Each thruster of a small boat hangs from a mounting under the hull. 60 mountings are needed a year.

Datum: thruster's centre line, y aft from the joint of its nose and housing.
- Above: four metal seats with M6 threads, on 84 x 118 mm centred at y = -7. They hold the mounting 4 mm below the hull.
- Also above: a lead fitting, its hexagonal head 41 mm across flats and 4 mm thick, with an M16 x 1 spigot 6 mm long at y = -41. It fills the gap to the hull.
- Below: a strut fixed by two M6 screws from above, at y = -67 and -15. The motor leads pass up through it at y = -41.
- Below, aft: a duct held by three M5 screws from below, at (±40, 98) and (0, 172).
- Load: 200 N thrust, 80 mm below the underside.
- Always in salt water.

All the neighbours meet it on two parallel faces, so this is a flat plate: 6 mm aluminium, laser cut, then drilled and tapped in a jig and anodised.

Thrust acts 86 mm below the seats and makes 17 N m. Over the 118 mm bolt spacing, that is about 73 N a bolt. Across a strut screw's countersink the plate sees at most 28 MPa.

The strut screws sit 26 mm from the lead fitting, whose head reaches over the rims of theirs. Their holes are therefore countersunk, and the heads lie flush.

The 6 mm thickness also gives the M16 x 1 spigot and the three M5 screws their threads. The duct thus comes off from below with the plate in place.

The outline is 116 mm wide from y = -82 to 110, enough for the four bolts. It then tapers to the single aft duct screw, ending at y = 184.

The model, in OpenSCAD:

```openscad
// Thruster plate. x and y are from the brief's datum; z is up from the plate's upper face, 86 mm above the thruster's centre line.

$fn = 96;
eps = 0.01;

SIDES = [1, -1];  // port, starboard
CLEAR = 6.6;  // M6 clearance holes, ISO 273 medium
SINK = 13.6;  // M6 countersinks for ISO 10642
PLATE = 6;
STRUT_AT = -41;
STRUT_PITCH = 52;
// the plate's width, front, shoulders and tail
width = 116;
front = -82;
shoulder = 110;
tail = 184;
THRUSTER_BOLTS = [84, 118];
THRUSTER_BOLT_AT = -7;
GLAND_D = 16;
DUCT_SCREWS = [[-40, 98], [40, 98], [0, 172]];
DUCT_SCREW_D = 5;

THRUSTER_HOLES = [for (i = SIDES, j = SIDES) [i * THRUSTER_BOLTS.x / 2, THRUSTER_BOLT_AT + j * THRUSTER_BOLTS.y / 2]];
STRUT_SCREWS = [for (end = SIDES) STRUT_AT + end * STRUT_PITCH / 2];

// A closed outline from its port half.
function outline(half) = concat(half, [for (i = [len(half) - 1:-1:0]) [-half[i].x, half[i].y]]);

function unit(v) = v / norm(v);

// The centre of a radius r that touches both sides of the corner p, between a and b.
function corner_centre(a, p, b, r) =
    let (u = unit(a - p), v = unit(b - p))
    p + r * (u + v) / abs(cross(u, v));

// A convex polygon with a radius at each corner.
module rounded(points, radii) {
    n = len(points);
    hull()
        for (i = [0:n - 1])
            translate(corner_centre(points[(i + n - 1) % n], points[i], points[(i + 1) % n], radii[i]))
                circle(r = radii[i]);
}

module hole(d) {
    translate([0, 0, -PLATE - eps])
        cylinder(d = d, h = PLATE + 2 * eps);
}

module countersunk_hole(d, sink) {
    depth = (sink - d) / 2;  // 90 degree head
    hole(d);
    translate([0, 0, -depth])
        cylinder(r1 = d / 2, r2 = sink / 2 + eps, h = depth + eps);
}

difference() {
    translate([0, 0, -PLATE])
        linear_extrude(height = PLATE)
            rounded(outline([[width / 2, front], [width / 2, shoulder], [12, tail]]), [16, 16, 12, 12, 16, 16]);

    for (p = THRUSTER_HOLES)
        translate(p) hole(CLEAR);

    translate([0, STRUT_AT]) hole(GLAND_D);

    for (y = STRUT_SCREWS)  // their heads are bedded in sealant
        translate([0, y]) countersunk_hole(CLEAR, SINK);

    for (p = DUCT_SCREWS)
        translate(p) hole(DUCT_SCREW_D);
}
```
